This part carries one flooded thruster motor on a small boat's hull and guards its propeller. Measure from the shaft axis and the motor's seat. The motor has three M2 threads on a 14 mm circle, one of them straight away from the hull; its 46.6 mm propeller is centred 9.5 mm ahead of the seat. The hull's flat lies 27.5 mm to the right of the axis, looking ahead, reaches 26 mm above it, and runs from 30.5 mm behind the seat to 42.5 mm ahead. It offers pilot holes for two 2.2 mm screws, 15 mm above the axis, 21 mm behind and 33 mm ahead. The motor's 2.6 mm lead enters the hull at axis height, 3.3 mm behind the seat, through a 9.5 mm hole opened to 11.8 mm for 2.1 mm of depth, where a 9 x 1.5 O-ring seals. A knock can push up with 50 N. It lives in fresh and salt water; 10,000 a year.

Motor, guard, lead and mounting meet here, so one moulding does all four. PA6-GF30 is stiff enough to keep a small gap round the blades: the ring is 52 mm outside and about 48 inside, which leaves some 0.8 mm.

Three struts behind the motor's seat hold a hollow tail cone. The two outer ones are 2.6 mm thick. The one toward the hull is 5.8, because a tunnel for the lead runs through it to a 5.4 mm cup for potting resin. The cup ends in a 9.4 mm spigot, which squeezes the O-ring by 20% in its 11.8 mm seat.

The foot is 70 mm long and 2.5 thick, and the ring runs into it. A 50 N knock at the axis pulls each screw with 50 x 27.5 / 7 / 2 = 98 N, since the foot pivots on its top edge. Pull-out needs a test.

The mould parts at the motor's seat, where ring and foot are thickest, so both sides draw freely; a slide forms the foot's back and the lead's tunnel. A 2.5 mm hole drains the cone.

The part in OpenSCAD (millimetres):

```openscad
// Left duct. z runs along the shaft toward the propeller, with the motor's seat at z = -6; x points to the hull and -y up.

$fn = 96;
eps = 0.01;

DRAFT = 1.0;
LEAST_DRAFT = 0.6;
CLEAR_2 = 2.4;
CLEAR_2_2 = 2.6;
DUCT_D = 52;
DUCT_L = 25;
DUCT_WALL = 1.9;
HUB_D = 24;
MOTOR_SEAT = -6;
TAIL_TIP = -22;
FOOT_X = 27.5;
FOOT_T = 2.5;
FOOT_L = 70;
FOOT_TOP = 22;
FOOT_BOTTOM = -7;
FOOT_SCREWS = [[15, 27], [15, -27]];
LEAD_Z = -9.3;
GLAND_D = 9.4;
GLAND_L = 3.6;
GLAND_CUP = [5.4, 6];
MOTOR_PCD = 14;

out = DUCT_D / 2;
inner = DUCT_D / 2 - DUCT_WALL - 0.1;
end = DUCT_L / 2;
half = FOOT_L / 2;
front = FOOT_X - FOOT_T;

function polar(r, degrees) = [r * cos(degrees), r * sin(degrees)];

function ring_of(r, count, start = 0) = [for (k = [0 : count - 1]) polar(r, start + 360 * k / count)];

MOTOR_SCREWS = ring_of(MOTOR_PCD / 2, 3, 60);

// The slope at the first of four points, on the cubic through them.
function end_slope(p, t) =
    let (
        a = (p[1] - p[0]) / (t[1] - t[0]),
        b = (p[2] - p[1]) / (t[2] - t[1]),
        c = (p[3] - p[2]) / (t[3] - t[2]),
        ab = (b - a) / (t[2] - t[0]),
        bc = (c - b) / (t[3] - t[1]),
        abc = (bc - ab) / (t[3] - t[0])
    )
    a + ab * (t[0] - t[1]) + abc * (t[0] - t[1]) * (t[0] - t[2]);

// A smooth cubic spline through five points, in steps per stretch.
function smooth_curve(p, steps = 10) =
    let (
        h = [for (i = [0 : 3]) norm(p[i + 1] - p[i])],
        t = [0, h[0], h[0] + h[1], h[0] + h[1] + h[2], h[0] + h[1] + h[2] + h[3]],
        d = [for (i = [0 : 3]) (p[i + 1] - p[i]) / h[i]],
        q = [for (i = [1 : 3]) 3 * (h[i] * d[i - 1] + h[i - 1] * d[i])],
        m0 = end_slope([p[0], p[1], p[2], p[3]], [t[0], t[1], t[2], t[3]]),
        m4 = end_slope([p[4], p[3], p[2], p[1]], [t[4], t[3], t[2], t[1]]),
        a = 2 * (h[0] + h[1]),
        b = 2 * (h[1] + h[2]),
        c = 2 * (h[2] + h[3]),
        u = q[0] - h[1] * m0,
        w = q[2] - h[2] * m4,
        m2 = (q[1] - h[2] * u / a - h[1] * w / c) / (b - h[2] * h[0] / a - h[1] * h[3] / c),
        m = [m0, (u - h[0] * m2) / a, m2, (w - h[3] * m2) / c, m4]
    )
    [
        for (i = [0 : 3], k = [0 : steps - 1])
            let (s = k / steps, e = 1 - s)
            (1 + 2 * s) * e * e * p[i] + s * s * (3 - 2 * s) * p[i + 1]
                + h[i] * s * e * (e * m[i] - s * m[i + 1]),
        p[4]
    ];

// Turns x, y, z into y, z, x.
module along_x() {
    rotate([90, 0, 90]) children();
}

// Round bosses or core pins, d across at z0 and narrowing toward z1.
module pegs(d, z0, z1, spots = [[0, 0]], draft = 0) {
    high = abs(z1 - z0);
    tip = d - 2 * high * tan(draft);
    for (s = spots)
        translate([s[0], s[1], min(z0, z1)])
            cylinder(h = high, d1 = z0 < z1 ? d : tip, d2 = z0 < z1 ? tip : d);
}

module tail_cone(inset, over = 0) {
    r = HUB_D / 2 - inset;
    curve = smooth_curve([
        [r, MOTOR_SEAT],
        [r - 0.8, -11],
        [r - 2.6, -15.5 + inset / 3],
        [r - 5.6, -19.6 + inset * 0.7],
        [3 - inset / 2, TAIL_TIP + inset]
    ]);
    rotate_extrude($fn = 144)
        polygon(concat(
            curve,
            [[0, TAIL_TIP + inset], [0, MOTOR_SEAT + over]],
            over > 0 ? [[r, MOTOR_SEAT + over]] : []
        ));
}

// The tunnel in the pylon, and the cup in which the lead is potted.
module lead_way() {
    along_x() {
        pegs(3.3, FOOT_X, 8, [[0, LEAD_Z]], LEAST_DRAFT);
        pegs(GLAND_CUP[0], FOOT_X + GLAND_L + eps, FOOT_X + GLAND_L - GLAND_CUP[1], [[0, LEAD_Z]], DRAFT);
    }
}

// widest and thickest at the mould's parting
module foot() {
    intersection() {
        along_x()
            translate([0, 0, front - 1])
                linear_extrude(FOOT_T + 1 + eps)
                    polygon([
                        [FOOT_TOP, MOTOR_SEAT],
                        [FOOT_TOP - 0.6, half - 4],
                        [FOOT_TOP - 4, half],
                        [FOOT_BOTTOM + 9, half],
                        [FOOT_BOTTOM + 0.6, half - 12],
                        [FOOT_BOTTOM, MOTOR_SEAT],
                        [FOOT_BOTTOM + 0.4, 12 - half],
                        [FOOT_BOTTOM + 9, -half],
                        [FOOT_TOP - 4, -half],
                        [FOOT_TOP - 0.4, 4 - half]
                    ]);
        rotate([90, 0, 0])
            linear_extrude(2 * (FOOT_TOP + 1), center = true)
                polygon([
                    [FOOT_X, -half],
                    [front + 0.12, -half],
                    [front - 0.33, MOTOR_SEAT],
                    [front + 0.08, half],
                    [FOOT_X, half]
                ]);
    }
}

module strut(thick) {
    along_x()
        translate([0, 0, 9])
            linear_extrude(inner - 8.3)
                polygon([
                    [-thick / 2, MOTOR_SEAT],
                    [-thick / 2 + 0.2, 1.6 - end],
                    [-thick / 5, 0.2 - end],
                    [thick / 5, 0.2 - end],
                    [thick / 2 - 0.2, 1.6 - end],
                    [thick / 2, MOTOR_SEAT]
                ]);
}

module hollow() {
    difference() {
        tail_cone(1.8, eps);
        pegs(6.9, MOTOR_SEAT + 2 * eps, TAIL_TIP, MOTOR_SCREWS, -DRAFT);
    }
}

module right_duct() {
    difference() {
        union() {
            rotate_extrude($fn = 240)
                polygon([
                    [out, MOTOR_SEAT],
                    [out - 0.25, end - 0.5],
                    [out - 0.7, end],
                    [inner + 0.7, end],
                    [inner + 0.25, end - 0.5],
                    [inner, MOTOR_SEAT],
                    [inner + 0.15, 0.5 - end],
                    [inner + 0.6, -end],
                    [out - 0.6, -end],
                    [out - 0.15, 0.5 - end]
                ]);
            tail_cone(0);
            // three struts; the one toward the hull is a pylon that carries the leads
            for (s = [[0, 5.8], [120, 2.6], [240, 2.6]])
                rotate([0, 0, s[0]]) strut(s[1]);
            foot();
            // the spigot that carries the lead, and an O-ring, into the hull
            along_x()
                translate([0, LEAD_Z, FOOT_X])
                    rotate_extrude()
                        polygon([
                            [0, -1],
                            [GLAND_D / 2, -1],
                            [GLAND_D / 2, 0],
                            [GLAND_D / 2 - 0.03, GLAND_L - 0.5],
                            [GLAND_D / 2 - 0.4, GLAND_L],
                            [0, GLAND_L]
                        ]);
        }
        hollow();
        pegs(4.4, MOTOR_SEAT - 2, TAIL_TIP, MOTOR_SCREWS, -DRAFT);
        pegs(CLEAR_2, MOTOR_SEAT - 2 - eps, MOTOR_SEAT + eps, MOTOR_SCREWS);
        pegs(2.5, TAIL_TIP - eps, TAIL_TIP + 3);  // drain
        lead_way();
        along_x() pegs(CLEAR_2_2, FOOT_X + eps, front - 1, FOOT_SCREWS);
    }
}

mirror([0, 1, 0]) right_duct();
```
